The front end of a 13.9 kg servo motor bolts to a robot arm and carries the front bearing. Datum: the mounting face; distances rearward, angles anticlockwise from the right, seen from the arm.

- Arm: 130 j6 pilot, 3.5 high; four M10 bolts on a 165 circle at 45° + 90°, put in from behind. The arm's pad is 142 square.
- Shaft seal 40 x 7, running on a 28 shaft, facing forward to gear oil; its back at 4.5.
- Bearing 62 x 16 from 9.5 to 25.5, free to slide, pushed rearward by a wave spring 2.8 high when fitted.
- Stator housing at 30: spigot 130.96 x 5 with O-ring; dowel 4 at radius 70.5, 292°.
- Four M6 cap screws enter from the front on radius 71 at 30° + 90°, and may not touch the arm.
- Winding ends reach forward to 14.5, between diameters 75 and 122.
- Loads: 904 N on the bearing, 44 N m. IP65.
- 5,000 a year.

The flange is 11 mm thick, too heavy for a sound pressure casting, so the shield is poured in A356 in a gravity die and turned from both sides.

Seal and bearing share one hub in the middle, joined to the flange by a web about 6 mm thick. The web lies between a recess in the front face and the room for the winding ends, which reaches forward to 11 mm and leaves them 3.5 mm. The bearing's bore is 62.01 mm, so that the outer ring slides under the spring. A lip of 34 mm bore separates spring and seal.

The M6 heads sink 7 mm into the flange, in counterbores that start 0.5 mm outside the pilot, and stay 1 mm under the face. Behind each 11 mm bolt hole, a seat 22 mm wide is faced flush with the flange's back for a washer. The corners are clipped by 9 mm. A short neck carries the section back to the stator housing.

CAD program (CadQuery, mm):

```python
"""Flange shield.

The mounting face lies on z = 0, and z points forward, to the arm: distances rearward are negative here.
"""

import math
import cadquery as cq


def polar(radius, angle):
    return radius * math.cos(math.radians(angle)), radius * math.sin(math.radians(angle))


def slope(length, angle):
    return length * math.tan(math.radians(angle))


FRAME = 142
FLANGE_T = 11
FLANGE_CLIP = 9
PLATE_DRAFT = 1.5
PILOT_D, PILOT_H = 130, 3.5
BOLT_D = 11
BOLT_HOLES = [polar(165 / 2, 45 + 90 * k) for k in range(4)]
BOLT_SEAT_D = 22  # faced flush with the plate's back, for a washer ISO 7089 M10
SHIELD_L = 30
HALF = 70.5
CORNER_R = 70
SIDE_R = 136
LOBE_R = 11
LOBE_CIRCLE = 137.5 / 2
SIDE_LOBE = polar(LOBE_CIRCLE, 30)
TOP_LOBE = (34, 60.5)
GROOVE_R = 1.1
TOP_GROOVES = [side * (21 + 5 * k) for side in (-1, 1) for k in range(4)]
NECK_FLARE = [(4, 0), (2.5, 0.25), (1.2, 0.95), (0, 3)]  # from the flange plate, and how far out
STOCK = 1
SPIGOT_D = 131
RECESS_L = 5.5
LEAD_IN = 0.5
TIE_CIRCLE = 71
TIE_HOLES = [polar(TIE_CIRCLE, 30 + 90 * k) for k in range(4)]
TIE_SINK = 7
TIE_SINK_D = 11
DOWEL_L = 10
DOWEL_IN = 6
DOWEL_CLEAR = 4.2
DOWEL_LEAD_IN = 0.3
DOWEL_AT = polar(70.5, 292)
CLEAR = {3: 3.4, 4: 4.5, 5: 5.5, 6: 6.6}
FRONT_OD = 62
FRONT_W = 16
FRONT_Z = -25.5
WAVE_H = 2.8
WAVE_SEAT = FRONT_Z + FRONT_W + WAVE_H
SEAL_OD = 40
SEAL_Z = -4.5
SEAL_HUB_Z, SEAL_LIP_D = 3, 34
SEAT_PLAY = 0.01


def profile(*points):
    """A section to revolve about z, through (r, z), or (r, z, radius of that corner)."""
    section = cq.Sketch().polygon([p[:2] for p in (*points, points[0])])
    for r, z, radius in [p for p in points if len(p) == 3]:
        section.reset().vertices(cq.selectors.NearestToPointSelector((r, z, 0))).fillet(radius)
    return cq.Workplane("XZ").placeSketch(section.reset())


def outline(z=0, grow=0):
    """The housings' section: flat top and foot, crowned sides, eight lobes, and corners recessed for the flange bolts."""
    x, y = SIDE_LOBE
    lobe = LOBE_R + grow
    quadrants = [(1, 1), (-1, 1), (-1, -1), (1, -1)]
    section = (
        cq.Sketch()
        .push([(HALF - SIDE_R, 0)]).circle(SIDE_R + grow).reset()
        .push([(SIDE_R - HALF, 0)]).circle(SIDE_R + grow, mode="i").reset()
        .rect(2 * FRAME, 2 * y, mode="i")
        .circle(CORNER_R + grow)
        .rect(2 * TOP_LOBE[0], 2 * FRAME)
        .push([(i * px, j * py) for px, py in (SIDE_LOBE, TOP_LOBE) for i, j in quadrants]).circle(lobe).reset()
    )
    # Flanks, tangent to the side lobes and 3 degrees off level
    (ux, uy), (vx, vy) = polar(lobe / 2, 87), polar(10, 177)
    for i, j in quadrants:
        section.push([(i * (x + ux + vx), j * (y + uy + vy))]).rect(20, lobe, angle=-3 * i * j).reset()
    section.clean().rect(2 * FRAME, 2 * (HALF + grow), mode="i").clean()
    section.vertices().filter(lambda v: abs(math.hypot(v.X, v.Y) - CORNER_R - grow) < 0.01).fillet(1.5).reset()
    section.vertices().filter(lambda v: 1 < abs(v.Y) < y - 1).fillet(4).reset()
    return section.moved(cq.Location((0, 0, z)))


def dowel_hole(d, depth):
    """Going down from z = 0, with its lead-in and the drill's point."""
    return profile((0, 0), (d / 2 + DOWEL_LEAD_IN, 0), (d / 2, -DOWEL_LEAD_IN), (d / 2, -depth), (0, -depth - slope(d / 2, 20))).revolve()


def flange_shield_casting():
    draft, flush_at = 1.1, 8  # the neck is flush with the stator housing 8 mm ahead of their joint, where a label laid across it ends
    rear, back = -SHIELD_L - STOCK, -FLANGE_T
    grown = lambda z: slope(z + SHIELD_L - flush_at, draft)
    plate = cq.Sketch().rect(FRAME, FRAME).vertices().chamfer(FLANGE_CLIP).reset().vertices().fillet(1.5).reset()
    at_back = cq.Workplane("XY", origin=(0, 0, back))
    casting = at_back.placeSketch(plate).extrude(FLANGE_T + STOCK, taper=PLATE_DRAFT)

    sections = [outline(rear, grown(rear))] + [outline(back - gap, grown(back - gap) + out) for gap, out in NECK_FLARE]
    groove = cq.Solid.makeCone(GROOVE_R, GROOVE_R - 0.35, back - rear)
    grooves = (
        cq.Workplane("XY", origin=(0, HALF + 0.2, rear))
        .pushPoints([(x, 0) for x in TOP_GROOVES])
        .eachpoint(lambda loc: groove.moved(loc), True)
    )
    neck = (
        cq.Workplane("XY")
        .placeSketch(*sections)
        .loft(ruled=True)
        .intersect(at_back.placeSketch(plate).extrude(-SHIELD_L, taper=1))
        .cut(grooves)
    )
    casting = casting.union(neck)

    # stock on the bolts' seats
    seat = cq.Solid.makeCone(BOLT_SEAT_D / 2 - 2, BOLT_SEAT_D / 2 - 1.5, STOCK)
    casting = casting.union(
        cq.Workplane("XY", origin=(0, 0, back - STOCK)).pushPoints(BOLT_HOLES).eachpoint(lambda loc: seat.moved(loc), True)
    )

    # Pilot ring, recessed face and the hub for seal and bearing
    top, hub, seal, bore = PILOT_H + STOCK, SEAL_HUB_Z + STOCK, SEAL_OD / 2 - STOCK, FRONT_OD / 2 - STOCK
    pilot, lip = PILOT_D / 2 + STOCK, SEAL_LIP_D / 2 - STOCK
    casting = casting.union(
        profile((0, 0), (pilot + 2, 0), (pilot + 2, STOCK), (pilot + 0.15, STOCK, 1), (pilot, top), (0, top)).revolve()
    )
    casting = casting.cut(
        profile((0, top), (60.5, top), (59.8, -5, 3), (37, -5, 1.5), (36.2, -1.7, 1.5), (25.3, -1.7, 2), (25, hub), (seal, hub),
                (seal - 0.4, SEAL_Z + STOCK, 1), (lip + 0.2, SEAL_Z + STOCK), (lip, WAVE_SEAT - STOCK), (0, WAVE_SEAT - STOCK)).revolve()
    )
    # Room for the end windings, round the bearing hub
    mouth = SPIGOT_D / 2 - STOCK
    return casting.cut(
        profile((0, rear), (mouth, rear), (mouth - 0.8, back, 3), (36.1, back, 2), (35.4, FRONT_Z), (bore, FRONT_Z),
                (bore - 0.7, WAVE_SEAT - STOCK, 1), (0, WAVE_SEAT - STOCK)).revolve()
    )


pilot, recess, bore, seal = PILOT_D / 2, SPIGOT_D / 2, (FRONT_OD + SEAT_PLAY) / 2, SEAL_OD / 2
shield = flange_shield_casting()
# Joint face, recess and bearing seat
rear = -SHIELD_L
shield = shield.cut(
    profile((0, rear - 1), (FRAME, rear - 1), (FRAME, rear), (recess + LEAD_IN, rear), (recess, rear + LEAD_IN), (recess, rear + RECESS_L), (40, rear + RECESS_L), (40, FRONT_Z),
            (bore + LEAD_IN, FRONT_Z), (bore, FRONT_Z + LEAD_IN), (bore, WAVE_SEAT), (SEAL_LIP_D / 2, WAVE_SEAT), (SEAL_LIP_D / 2, SEAL_Z), (0, SEAL_Z)).revolve()
)
# Flange face, pilot and seal seat
shield = shield.cut(
    profile((0, 5), (FRAME, 5), (FRAME, 0), (pilot, 0), (pilot, PILOT_H - LEAD_IN), (pilot - LEAD_IN, PILOT_H), (40, PILOT_H), (40, SEAL_HUB_Z),
            (seal + 0.3, SEAL_HUB_Z), (seal, SEAL_HUB_Z - 1), (seal, SEAL_Z), (0, SEAL_Z)).revolve()
)
# Holes for the flange bolts, the dowel and the tie screws
shield = (
    shield
    .cut(cq.Workplane("XY").pushPoints(BOLT_HOLES).circle(BOLT_D / 2).extrude(SHIELD_L + STOCK, both=True))
    .cut(cq.Workplane("XY", origin=(0, 0, -FLANGE_T)).pushPoints(BOLT_HOLES).circle(BOLT_SEAT_D / 2).extrude(-SHIELD_L))
    .cut(dowel_hole(DOWEL_CLEAR, DOWEL_L - DOWEL_IN + 1).rotate((0, 0, 0), (1, 0, 0), 180).translate((*DOWEL_AT, rear)))
    .cut(cq.Workplane("XY").pushPoints(TIE_HOLES).circle(TIE_SINK_D / 2).extrude(-TIE_SINK))
    .cut(cq.Workplane("XY").pushPoints(TIE_HOLES).circle(CLEAR[6] / 2).extrude(SHIELD_L + STOCK, both=True))
)

result = shield
```
